- Bench stand for a hand-turned liquid valve and four columns; 1,000 a year.
- Datum: where the valve's axis meets the rear of the face that carries it, 130 mm above the stand's underside and 29.5 mm behind its front. The axis tilts 15°, handle end up.
- Valve: sits behind, on two M4 screws 15.25 mm left and right. Its 20 mm adjuster passes through.
- Column posts, with 4.06 mm knurled spigots: 72 mm either side, 46 below and 74.5 above; 50 mm either side, 27.5 below and 74.5 above.
- M4 loop clamp 41 mm below; M4 earth point 42 below, 22 to the left seen from behind.
- Ballast: M4 studs 5.5 and 125.5 mm behind the datum, 67.5 either side.
- Four 12 mm feet: 13.5 mm before and 140.5 behind, 69 either side.
- Loads: 25 N pressing in a column, 5 N m at the valve.
- At most 200 mm wide, 240 high and 2.2 kg.

The valve, columns and base can all hang on one strip, so this is a single DC01 sheet, laser-cut, bent twice and powder coated. A 178 mm base turns up into a 31 mm riser, then a 191 mm panel leaning back 15° to give the valve its tilt.

Stiffness sets the 3 mm thickness. Taking riser and panel as one cantilever, 25 N at the top posts moves them 25 x 208³ / (3 x 210,000 x 394) = 0.9 mm. In 2 mm sheet it would be 3 mm. Stress at the foot is only 25 x 208 / 262 = 20 MPa. The mass is about 1.6 kg, which also helps the stand to stay put. It isn't enough while a column is pressed in: 25 N at the top posts, 0.2 m up, tips the stand forward with about 5 N m, and the weight of frame, ballast and valve holds back under 1.5 N m. Nor is it enough at the valve, where 5 N m tips the stand sideways and the same weight holds back only about 2 N m. Both times the other hand must hold the panel.

Both bends have a 2 mm inner radius, so one tool makes them, and every hole lies clear of them. The eight 4.0 mm post holes grip the 4.06 mm spigots by only 0.06 mm, which a laser's ±0.1 mm can use up, so they must be cut small and reamed to 4.0 mm. The posts go in before the powder coat, which would narrow the holes; their M2 threads for the clip screws are plugged while it goes on. M4 screws get 4.5 mm holes, studs 4.8 mm. The 21 mm valve hole leaves 0.5 mm around the adjuster.

The part in build123d (millimetres):

```python
"""Frame. The origin is at the middle of the stand's front, level with its underside; x runs to the rear and z up.
The brief's datum, on the valve's axis, lies at (29.5, 0, 130)."""

from math import cos, radians, sin, tan
from build123d import *

SHEET, BEND_R, CORNER_R = 3, 2, 5
DEPTH, RISER, PANEL_L, LEAN = 178, 31, 191, 15
WIDTH = 175
STUD_X = (35, 155)
STUD_INSET = 20
STUD_CLEAR = 4.8
STUDS = [(x, y) for x in STUD_X for y in (STUD_INSET - WIDTH / 2, WIDTH / 2 - STUD_INSET)]
VALVE_UP, TOP_ROW, PANEL_HOLE = 102.5, 177, 21
SMALL_CLIPS = [(x, y) for x in (-72, 72) for y in (56.5, TOP_ROW)]
LARGE_CLIPS = [(x, y) for x in (-50, 50) for y in (75, TOP_ROW)]
EARTH_STUD, CLAMP_SCREW = (-22, 60.5), (0, 61.5)
POST_HOLE = 4
M4_CLEAR = 4.5
BOLT_R = 15.25
MOUNTS = (0, 180)
PANEL = Plane((SHEET, 0, RISER), x_dir=(0, 1, 0), z_dir=(cos(radians(LEAN)), 0, -sin(radians(LEAN))))


def polar(r, angle):
    return r * cos(radians(angle)), r * sin(radians(angle))


def circle_of(r, angles, z=0):
    return [Pos(*polar(r, a), z) for a in angles]


top = PANEL.from_local_coords((0, PANEL_L, 0)), PANEL.from_local_coords((0, PANEL_L, -SHEET))
inner = [(SHEET, SHEET), (SHEET, RISER)]
outer = [(0, RISER + SHEET * tan(radians(LEAN / 2))), (0, 0)]
with BuildPart() as frame:
    with BuildSketch(Plane.XZ) as side:
        Polygon((DEPTH, 0), (DEPTH, SHEET), *inner, *[(p.X, p.Z) for p in top], *outer, align=None)
        for corners, r in ((inner, BEND_R), (outer, BEND_R + SHEET)):
            fillet([side.vertices().sort_by_distance(c)[0] for c in corners], r)
    extrude(amount=WIDTH / 2, both=True)
    across = frame.edges().filter_by(GeomType.LINE).filter_by(lambda e: abs(e.length - SHEET) < 0.001)
    fillet(across.group_by(Axis.X)[-1] + across.group_by(Axis.Z)[-1], CORNER_R)
    with Locations(*STUDS):
        Hole(STUD_CLEAR / 2, SHEET)
    with Locations(PANEL):
        with Locations(*SMALL_CLIPS, *LARGE_CLIPS):
            Hole(POST_HOLE / 2, SHEET)
        with Locations(EARTH_STUD, CLAMP_SCREW, *[Pos(0, VALVE_UP) * p for p in circle_of(BOLT_R, MOUNTS)]):
            Hole(M4_CLEAR / 2, SHEET)
        with Locations((0, VALVE_UP)):
            Hole(PANEL_HOLE / 2, SHEET)

result = frame.part
```
